An FPV camera has to hang under a drone's canopy without rattling, and come out for replacement. Positions count from the centre of the lens's front.

- The camera weighs 2.2 g. Its board is 13 x 13 mm and 2.6 mm thick, with its front face 8.2 mm back along the line of sight. A 6 mm wide chip stands 1 mm out behind it. The lens mount on its front is 9.4 mm across, and the lens 10.4 mm.
- The line of sight tilts up by 17 degrees.
- The canopy offers two level faces, looking down: 14.2 mm back, 2 mm lower and 8.9 mm to each side. Each has a pilot hole 3.5 mm deep for a 1.4 x 4 mm thread-forming screw, driven upward.
- The canopy's face has a seat round the lens, which stops it within about 0.25 mm up or down.
- The camera's board has no usable holes.
- Crash load: 2.2 N in any direction.
- Quantity: 5,000 a year.

Without holes in the board, I grip its edges. Two channels slide over them from above, and a bridge behind the chip joins the two. In nylon the walls, drawn 0.9 mm thick and thinned by the draft to 0.73 mm at the mouths, can spring: the front lips lean in by 0.2 mm and press the board against the back of its channel, which takes up tolerance and stops rattle. The mouths are chamfered so the board finds its way in. Along the channels only friction holds the board, and it fades as nylon creeps. There the canopy's lens seat takes the crash load.

The mould opens along the channels, with 0.6 degrees of draft that makes them tightest at the canopy end.

Two lugs, 1 mm thick, reach back to the canopy's faces and leave 3 mm of screw in each pilot. Their top is cut level, 17 degrees off square to the channels, so the camera gets its tilt from the part itself. The screw holes are drawn along the channels too, and so lean by the same angle. At 1.8 mm they still pass an upright 1.4 mm screw.

CAD program (OpenSCAD, mm):

```openscad
// Camera holder. Two channels take the edges of the camera's board, and a bridge joins them behind it. x is across, y the line of sight, z down from it, all from the centre of the lens's front. LENS_X, LENS_Z, BOSS_AT and BOSS_Z are places on the level drone, from its middle and the top of its plate.

$fn = 96;

CAMERA_TILT = 17;
LENS_X = 16.2;
LENS_Z = 24.6;
CAMERA_W = 13;
// from the front of the lens
CAMERA_BODY = 8.2;
CAMERA_BOARD = 10.8;
CAMERA_BACK = 11.8;
CHIP_W = 6;
// the camera's holder, whose channels narrow toward its lugs
HOLDER_WALL = 0.9;
HOLDER_LIP = 1.5;
HOLDER_DEPTH = 4;
HOLDER_DRAFT = 0.6;
HOLDER_GRIP = 0.05;
// the front lips lean in, and spring the camera's board against the back of the channels
LIP_PRESS = 0.2;
HOLDER_LEAD_IN = 0.2;
BOSS_AT = [2, 8.9];
BOSS_Z = 22.6;
LUG_D = 3.6;
LUG_T = 1;
LUG_HOLE = 1.8;

lug_place = [
    BOSS_AT.y,
    (BOSS_AT.x - LENS_X) * cos(CAMERA_TILT) + (BOSS_Z - LUG_T / 2 - LENS_Z) * sin(CAMERA_TILT)
];

side = CAMERA_W / 2 - HOLDER_GRIP;
front = -CAMERA_BODY - HOLDER_GRIP;
back = HOLDER_GRIP - CAMERA_BOARD;
bridge = -CAMERA_BACK - 0.1;
w = HOLDER_WALL;
lip = side - HOLDER_LIP;
chip = CHIP_W / 2 + 0.3;

// the inside of a channel, from the tip of its lip to the chip
channel = [[lip, front - LIP_PRESS], [side, front], [side, back], [chip, back]];
half = concat(
    [[chip + w, bridge - w], [chip + w, back - w], [side + w, back - w], [side + w, front + w], [lip, front + w]],
    channel,
    [[chip, bridge]]
);
outline = concat(half, [for (i = [len(half) - 1:-1:0]) [-half[i].x, half[i].y]]);

draft = 2 * HOLDER_DEPTH * tan(HOLDER_DRAFT);
mouth = draft + HOLDER_LEAD_IN;


// It reaches back from behind a channel to its screw.
module holder_lug() {
    near = CHIP_W / 2 + HOLDER_WALL;
    far = CAMERA_W / 2 + HOLDER_WALL - 0.2;
    difference() {
        hull() {
            translate(lug_place) circle(d = LUG_D);
            translate([(near + far) / 2, -CAMERA_BOARD - HOLDER_WALL / 2])
                square([far - near, HOLDER_WALL / 4], center = true);
        }
        translate(lug_place) circle(d = LUG_HOLE);
    }
}

// A level slab, between two depths under the tops of the bosses.
module level(from, to) {
    rotate([CAMERA_TILT, 0, 0])
        translate([-20, -20, LENS_Z - BOSS_Z + from])
            cube([40, 20, to - from]);
}

// Slopes the walls along a path, to r from it at the mouth and nothing at depth h.
module slope(path, r, h) {
    over = 1.1;
    for (i = [0:len(path) - 2])
        hull()
            for (p = [path[i], path[i + 1]])
                translate([p.x, p.y, HOLDER_DEPTH - h])
                    cylinder(h = h * over, r1 = 0, r2 = r * over);
}

module channels() {
    difference() {
        translate([0, 0, -HOLDER_DEPTH])
            linear_extrude(2 * HOLDER_DEPTH) polygon(outline);
        slope(concat(outline, [outline[0]]), draft, 2 * HOLDER_DEPTH);
        // the lead-in runs around the inside of each channel
        for (m = [0, 1])
            mirror([m, 0, 0])
                slope(channel, mouth, mouth / (1 + tan(HOLDER_DRAFT)));
    }
}

module lugs() {
    intersection() {
        translate([0, 0, -HOLDER_DEPTH])
            linear_extrude(2 * HOLDER_DEPTH)
                for (m = [0, 1])
                    mirror([m, 0]) holder_lug();
        level(-LUG_T, LUG_T);
    }
}

intersection() {
    union() {
        channels();
        lugs();
    }
    level(0, 2 * HOLDER_DEPTH);
}
```
